This post forms the right rear corner of a tall cabinet that is strapped to the wall. All in mm: heights from the floor, R from the right face, B from the rear face.
- Length 1,883, standing on the floor.
- Side rails: shoulders B28; tenons 7.8 × 20, centred R11, heights 113–205, 701–813, 1,701–1,804, the upper two sliding 1.2 each way; 6 mm holes 11 past the shoulder, 12 from tenon edges.
- Loose side panels, R9.2–R15, between rails (211–694, 820–1,695), end at B30.
- Back rails: shoulders R38; tenons 7.8 thick, centred B17: 12 long at 119.5–145.5, 20 long at 1,812–1,856. The upper pulls rearwards with 135 N.
- A 6 mm back, flush behind, ends at R20.5; 3.2 mm holes at R29, every 312 from 230 to 1,790.
- Shelf pins 5 mm, 7.5 deep, B18, at 450, 770, 1,090, 1,410; 25 N each.
- 60 a year.

Against the wall only this post's side shows, so it is a plain cherry post, 28 × 38 behind its moulding, with no carved foot. Below the side rail it steps in on a curve to 22 mm deep.

The back drops into a rebate 6 deep and 18 wide, which leaves 0.5 mm beside its edge. The screw pilots, 2.1 mm and 15.5 deep, start from the rebate's floor.

The strap's pull reaches the post through the upper back rail. Its mortise lies 7 mm in front of the rebate, and 135 N spread over a tenon 44 × 20 presses on that wood with only 0.15 MPa.

On the front edge a beaded moulding, 10 mm wide, carries the panel groove. It stops 1.2 mm short beneath each sliding rail, and those rails' mortises are longer by the same amount at both ends. Everything is routed, with the blank turned face by face, so mortises end in the cutter's round.

CAD program (FreeCAD, mm):

```python
"""Right rear post, lying with its right face up on z = 0: heights run along y from the floor, B along -x and R along -z."""

import math
import FreeCAD as App
import Part
from FreeCAD import Vector

WIDTH, HEIGHT = 340, 1900
POST_W = 38
REAR_POST_D = 28
FRAME_T = 22  # rails and door
TOP_T = 16
CASE_H, OPENING = HEIGHT - TOP_T, WIDTH - 2 * POST_W
POST_H = CASE_H - 1  # the top lies on the rails, and follows them as they shrink
FOOT_H, REAR_FOOT_D = 96, 22
QUIRK = 4
SIDE_BEAD = 6
TENON_T, TENON_L, STUB_L, TENON_EDGE, FIT = 8, 20, 12, 12, 0.1  # TENON_EDGE: from the outer pegs
GLUED_W, SWELL = 75, 1.2  # a rail whose pegs lie further apart is quartersawn, and slides so far each way at its lower peg and mitres
PEG_HOLE = 5.95
PEG_IN = 11
GROOVE_W = 6
GROOVE_AT = 9
BACK_T, BACK_LAP = 6, 18
SHELF_Z = (450, 770, 1090, 1410)
PIN_D = 5
PIN_IN = 7.5
PIN_REAR = 18
PILOT = 2.1
PILOT_L = 15.5


class Rail:
    def __init__(self, low, high, pegs):
        self.low, self.high, self.pegs = low, high, pegs


SIDE_TOP = Rail(1695, CASE_H, (1713, 1792))
SIDE_MIDDLE = Rail(694, 820, (713, 801))
SIDE_APRON = Rail(FOOT_H, 211, (125, 193))
BACK_RAIL_Z, BACK_RAIL_H, BACK_TENON = 110, 45, 26
TOP_TENON = 44
STRAP_Z = CASE_H - 50
SIDE_RAILS = (SIDE_APRON, SIDE_MIDDLE, SIDE_TOP)
BACK_SCREW_X, BACK_SCREW_Z = (OPENING + BACK_LAP) / 2, range(230, POST_H, 312)


def slides(rail):
    return rail.pegs[-1] - rail.pegs[0] > GLUED_W


def openings(rails):
    """Where an upright's mouldings begin and end; they stop short of a rail that slides, so that its mitres have room."""
    return [(below.high, above.low - SWELL * slides(above)) for below, above in zip(rails, rails[1:])]


def slot(middle, length, depth):
    """A round-ended slot along y, as thick as a tenon; depth is a vector."""
    radius = TENON_T / 2
    along = Vector(0, length / 2 - radius, 0)
    across = Vector(0, 1, 0).cross(depth).normalize() * radius
    tip = Vector(0, radius, 0)
    low, high = middle - along, middle + along
    outline = [
        Part.LineSegment(low + across, high + across),
        Part.Arc(high + across, high + tip, high - across),
        Part.LineSegment(high - across, low - across),
        Part.Arc(low - across, low - tip, low + across),
    ]
    return Part.Face(Part.Wire([curve.toShape() for curve in outline])).extrude(depth)


def side_mortise(rail):
    """The room for a side rail's tenon."""
    middle, apart = (rail.pegs[0] + rail.pegs[-1]) / 2, rail.pegs[-1] - rail.pegs[0]
    play = SWELL if slides(rail) else FIT
    return slot(
        Vector(REAR_POST_D, middle, -FRAME_T / 2),
        apart + 2 * TENON_EDGE + 2 * play,
        Vector(-(TENON_L + 1), 0, 0),
    )


def back_mortise(height, width, length):
    """The room for a tenon in the post's inner face."""
    return slot(Vector(BACK_T + FRAME_T / 2, height, -POST_W), width + 2 * FIT, Vector(0, 0, length + 1))


def bead(length, radius):
    """What the quirk and bead cutters take from the edge of an opening."""
    middle = radius * (math.sqrt(0.5) - 1)
    lines = Part.makePolygon([
        Vector(-radius, 0, 0),
        Vector(-radius - QUIRK / 2, 0, -QUIRK / 2),
        Vector(-radius - QUIRK - 0.5, 0, 0.5),
        Vector(1, 0, 0.5),
        Vector(1, 0, -radius),
        Vector(0, 0, -radius),
    ])
    arc = Part.Arc(Vector(0, 0, -radius), Vector(middle, 0, middle), Vector(-radius, 0, 0)).toShape()
    return Part.Face(Part.Wire(lines.Edges + [arc])).extrude(Vector(0, length, 0))


def moulding(length, radius):
    """A beaded and grooved edge with mitred ends, standing on x = 0."""
    width = QUIRK + radius
    groove = Part.makeBox(width, length, GROOVE_W, Vector(0, 0, -GROOVE_AT - GROOVE_W))
    outline = Part.makePolygon([
        Vector(0, 0, 0),
        Vector(width, width, 0),
        Vector(width, length - width, 0),
        Vector(0, length, 0),
        Vector(0, 0, 0),
    ])
    edge = Part.Face(outline).extrude(Vector(0, 0, -FRAME_T))
    return edge.cut(bead(length, radius).translated(Vector(width, 0, 0))).cut(groove)


def make_left_rear_post():
    lines = Part.makePolygon([
        Vector(REAR_POST_D, FOOT_H, 0),
        Vector(REAR_POST_D, POST_H, 0),
        Vector(0, POST_H, 0),
        Vector(0, 0, 0),
        Vector(REAR_FOOT_D, 0, 0),
        Vector(REAR_FOOT_D, FOOT_H - 16, 0),
    ])
    # the arc leaves the foot upright
    step, rise = REAR_POST_D - REAR_FOOT_D, 16
    radius = (step**2 + rise**2) / (2 * step)
    half = math.atan2(rise, radius - step) / 2
    arc = Part.Arc(
        Vector(REAR_FOOT_D, FOOT_H - rise, 0),
        Vector(REAR_FOOT_D + radius * (1 - math.cos(half)), FOOT_H - rise + radius * math.sin(half), 0),
        Vector(REAR_POST_D, FOOT_H, 0),
    ).toShape()
    upright = Part.Face(Part.Wire(lines.Edges + [arc])).extrude(Vector(0, 0, -POST_W))

    # mouldings and grooves for the panels, mortises for the side rails, holes for shelf pins
    for low, high in openings(SIDE_RAILS):
        upright = upright.fuse(moulding(high - low, SIDE_BEAD).translated(Vector(REAR_POST_D, low, 0)))
    upright = upright.removeSplitter()
    for rail in SIDE_RAILS:
        upright = upright.cut(side_mortise(rail))
    pegs = [
        Part.makeCylinder(PEG_HOLE / 2, FRAME_T + 1, Vector(REAR_POST_D - PEG_IN, z, 0), Vector(0, 0, -1))
        for r in SIDE_RAILS
        for z in r.pegs
    ]
    pins = [Part.makeCylinder(PIN_D / 2, PIN_IN + 2, Vector(PIN_REAR, z, -POST_W)) for z in SHELF_Z]
    upright = upright.cut(pegs).cut(pins)

    for tenon in ((BACK_RAIL_Z + BACK_RAIL_H / 2, BACK_TENON, STUB_L), (STRAP_Z, TOP_TENON, TENON_L)):
        upright = upright.cut(back_mortise(*tenon))
    rebate = Part.makeBox(2 * BACK_T, POST_H, BACK_LAP, Vector(-BACK_T, 0, -POST_W))  # rebate for the back
    pilots = [
        Part.makeCylinder(PILOT / 2, PILOT_L, Vector(BACK_T, z, BACK_SCREW_X - WIDTH / 2), Vector(1, 0, 0))
        for z in BACK_SCREW_Z
    ]
    return upright.cut(rebate).cut(pilots).removeSplitter()


result = make_left_rear_post().mirror(Vector(0, 0, 0), Vector(1, 0, 0))
Part.show(result)
```
